This removable end plate closes the sheet hood over a tilting table's crank and gas spring. Fitters take it off to reach the spring.

Datum: the mill's table, under the tilt axis, at the housing's end face. Pairs give distance behind the axis and height.
- Hood: 1.52 mm sheet, ending 96 mm from the housing. Its outside is an arch of 168.5 mm radius about the axis at 393.7 height, straight down in front to 148, then through (80, 148), (230, 20), (297, 20), (297, 76) and (168.5, 300) back to the arch.
- The thin hood needs holding to shape, and pressing against the housing.
- Four pillars with M5 threads end 92.5 mm from the housing, at (±136.8, 472.7), (-140, 188.7) and (20, 188.7).
- The spring's two pivot screws, one of them moving, reach 91 mm from the housing.
- Exposed to flood coolant, chips and knocks.
- Production: 50 a year.

A stepped plate does both jobs. The outer 5 mm form a rim that covers the hood's edge and presses it toward the housing. The inner 3 mm form a spigot, 0.2 mm clear of the sheet all round, which keeps the long thin walls in shape.

The step follows from the pillars. They end at 92.5 mm, and 92.5 + 3.5 = 96 mm is where the hood ends, so a 3.5 mm spigot would seat on the pillars as the rim meets the sheet. That would miss the second job: the pillars would stop the plate with no travel left to press the hood, and one cut 0.2 mm short would stay loose. A 3 mm spigot leaves 0.5 mm at the pillars, and the screws pull the rim on to the sheet.

The pivot screws reach 91 mm, which leaves 2 mm to the spigot; a deeper one would soon touch them.

I mill it from 6061 plate on a vacuum table, outer face down, and turn it over for the edge. At 8 mm overall it weighs about 3.2 kg. Steel would weigh over 9, awkward for a cover that one person takes off. Four 5.5 mm holes take the screws. The outer edge is chamfered 0.5 mm, and the plate is powder coated.

The model, in CadQuery:

```python
"""Balance end. Its spigot keeps the hood in shape, and its rim presses it against the housing.

x = 0 lies 668 mm inside the housing's end face, and the plate stands toward -x; y is the distance behind the axis, z the height.
"""

from math import cos, radians, sin
import cadquery as cq

AXIS_Z = 393.7
HALF_W = 167  # half the width of base, housings and cradle, and the radius of the housings' tops
SHEET = 1.52
BEND_R = 2
BREAK = 0.5
HOOD_R = HALF_W + SHEET
BALANCE_X, BALANCE_Z, TAIL_Y, TAIL_TOP, TAIL_KNEE, TAIL_Z = 764, 148, 297, 300, 76, 20
FLOOR_Y = (80, 230)
END_RIM, END_SPIGOT = 5, 3  # the spigot stays 0.5 clear of the pillars, so that the screws pull the rim on to the hood
PILLAR_R = 158
CLEAR = {3: 3.4, 4: 4.5, 5: 5.5, 6: 6.6, 8: 9, 10: 11, 12: 13.5, 16: 17.5}


def polar(r, angle):
    return r * cos(radians(angle)), r * sin(radians(angle))


SHORT_PILLARS = [(y, AXIS_Z + z) for y, z in (polar(PILLAR_R, 30), polar(PILLAR_R, 150), (-140, -205), (20, -205))]


def corners(first, second):
    """The rim's edges along x at two points in (y, z)."""
    x = -BALANCE_X - END_RIM / 2
    return cq.selectors.NearestToPointSelector((x, *first)) + cq.selectors.NearestToPointSelector((x, *second))


# Arch with a tail over the gas spring; in (y, z).
end = (
    cq.Workplane("YZ", origin=(-BALANCE_X - END_RIM, 0, 0))
    .moveTo(HOOD_R, AXIS_Z)
    .threePointArc((0, AXIS_Z + HOOD_R), (-HOOD_R, AXIS_Z))
    .lineTo(-HOOD_R, BALANCE_Z)
    .lineTo(FLOOR_Y[0], BALANCE_Z)
    .lineTo(FLOOR_Y[1], TAIL_Z)
    .lineTo(TAIL_Y, TAIL_Z)
    .lineTo(TAIL_Y, TAIL_KNEE)
    .lineTo(HOOD_R, TAIL_TOP)
    .close()
    .extrude(END_RIM)
)
end = end.edges("|X").edges(corners((FLOOR_Y[0], BALANCE_Z), (HOOD_R, TAIL_TOP))).fillet(BEND_R)
end = end.edges("|X").edges(corners((FLOOR_Y[1], TAIL_Z), (TAIL_Y, TAIL_KNEE))).fillet(BEND_R + SHEET)
end = end.faces("<X").edges().chamfer(BREAK)

# spigot
end = end.faces(">X").wires().toPending().offset2D(-(SHEET + 0.2), "intersection").extrude(END_SPIGOT)

end = end.pushPoints(SHORT_PILLARS).circle(CLEAR[5] / 2).cutBlind(END_RIM + END_SPIGOT)

result = end
```
